Each rear motor of a camera quadcopter sits at the end of a long swept arm, and the same arm must fit left or right. All sizes in mm from the hub point, u along the arm and v across.

- Motor axis: u = 174.5. Four M3 screws on a 16 or 19 circle, at 45° to the arm; a 7.5 hole clears the shaft clip.
- Clamp: two plates 5 apart, reaching to u = 50, with M3 screws at (11.5, 3) and (39.5, 0). On the other hand the first is at (11.5, -3).
- The craft's centre plane crosses the arm's axis at 47° at the hub point, and the opposite arm meets it there. An M3 screw stands on that plane 3 behind the hub point.
- Load: 20 N up at the motor, which may rise 3 at most from a rigid clamp.
- Mass up to 30 g. Motor leads run along the top.
- Outdoor use, 1,000 a year.

Stiffness governs: 20 N acts 124.5 mm beyond the clamp. 7075-T6 plate, 5 mm thick to fill the gap, gives 20 x 124.5³ / (3 x 71,000 x 80) = 2.3 mm of rise with an average I of 80 mm⁴.

That I allows for four pockets, 4 mm deep, routed into the underside to save about 8 g. None lies between u = 35 and 73, so the arm is solid where it leaves the clamp and the moment is highest. The worst stress lies in the next pocket, near u = 84: 81 MPa, about a sixth of yield. The flanks taper to a neck about 10 mm wide.

The root comes to a point along the centre plane. Since the arm may be turned to either hand, both faces of the point have a half-round for the hub screw, and the inner clamp hole has a twin at minus v. Radial slots, 3.2 mm wide, take both motor circles. The finish is dark grey anodising.

The part in CadQuery (millimetres):

```python
"""Rear arm."""

import math
import cadquery as cq

M3_HOLE = 3.2
ARM_T = 5
REAR_HEADING = 47
REAR_REACH = 174.5
REAR_HUB_SCREW = 3
REAR_FLANK = [(20, 8, 40), (95, 4.5, 900)]
REAR_BOLTS = [(11.5, 3), (39.5, 0)]  # the inner hole has a twin, used on the other side
ROOT_GAP, ROOT_R = 0.05, 1  # each root to the centre line and its corners
BOLT_LEAD = 0.3  # where the screws enter the arms
REAR_POCKETS = [(17, 35, 4, 3.8), (73, 100, 3, 3), (102, 131, 3.2, 3.6), (133, 163, 3.6, 4.8)]
POCKET_DEPTH, POCKET_R = 4, 2.8
MOTOR_PAD = [(-27, 5.5, 60), (-15, 6.5, 8), (-6.5, 11, 4), (0, 8.5, 12), (7, 11, 4), (12, 7, 12), (25, 0, 4.5)]
MOTOR_CIRCLES, MOTOR_BORE = (16, 19), 7.5
VENT_AT, VENT_R, VENT_CORNER = 12, 3.5, 0.8
SIDES = (-1, 1)


def along(origin, heading, u, v=0):
    """The point u along a heading from origin, and v to the left of it."""
    c, s = math.cos(math.radians(heading)), math.sin(math.radians(heading))
    return origin[0] + u * c - v * s, origin[1] + u * s + v * c


def pairs(*points):
    """Each point on both sides of the centre line."""
    return [(x, side * y) for x, y in points for side in SIDES]


def both_halves(half):
    return half + [(x, -y, r) for x, y, r in reversed(half) if y]


def profile(corners):
    """A closed outline through corners (x, y, radius)."""
    points = [cq.Vector(x, y, 0) for x, y, _ in corners]
    outline = cq.Workplane("XY")
    for i, (_, _, r) in enumerate(corners):
        p = points[i]
        back = (points[i - 1] - p).normalized()
        ahead = (points[(i + 1) % len(points)] - p).normalized()
        half_angle = back.getAngle(ahead) / 2
        setback = r / math.tan(half_angle)
        start, end = p + back * setback, p + ahead * setback
        outline = outline.lineTo(start.x, start.y) if i else outline.moveTo(start.x, start.y)
        if r:
            middle = p + (back + ahead).normalized() * (r / math.sin(half_angle) - r)
            outline = outline.threePointArc((middle.x, middle.y), (end.x, end.y))
    return outline.close()


def motor_openings(hole):
    """The four screw slots and the vent of a motor pad, about the motor's axis."""
    small, large = MOTOR_CIRCLES
    slots = (
        cq.Workplane("XY")
        .polarArray((small + large) / 4, 45, 360, 4)
        .slot2D((large - small) / 2 + hole, hole)
        .extrude(ARM_T)
    )
    vent = profile([(*along((VENT_AT, 0), 120 * k, VENT_R), VENT_CORNER) for k in range(3)])
    return slots.union(vent.extrude(ARM_T))


heading = REAR_HEADING
reach = REAR_REACH
flank = REAR_FLANK
hub_screw = REAR_HUB_SCREW
bolts = REAR_BOLTS
pockets = REAR_POCKETS

root = flank[0][1]
mitre = lambda v: (ROOT_GAP + v * abs(math.cos(math.radians(heading)))) / math.sin(math.radians(heading))
half = [(mitre(0), 0, 0), (mitre(root), root, ROOT_R), *flank, *((reach + u, v, r) for u, v, r in MOTOR_PAD)]

hub_holes = (
    cq.Workplane("XY")
    .pushPoints(pairs(along((0, 0), heading, hub_screw)))
    .circle(M3_HOLE / 2)
    .extrude(ARM_T)
)
motor_bore = cq.Workplane("XY").moveTo(reach, 0).circle(MOTOR_BORE / 2).extrude(ARM_T)
arm = (
    profile(both_halves(half))
    .extrude(ARM_T)
    .cut(hub_holes)
    .cut(motor_bore)
    .cut(motor_openings(M3_HOLE).translate((reach, 0, 0)))
)

for start, end, inner, outer in pockets:
    pocket = profile(both_halves([(start, inner, POCKET_R), (end, outer, POCKET_R)]))
    arm = arm.cut(pocket.extrude(POCKET_DEPTH))

underside = cq.Workplane(cq.Plane(origin=(0, 0, 0), xDir=(1, 0, 0), normal=(0, 0, -1)))
arm = (
    arm.copyWorkplane(underside)
    .pushPoints(sorted(set(pairs(*bolts))))
    .cskHole(M3_HOLE, M3_HOLE + 2 * BOLT_LEAD, 90)
)

result = arm
```
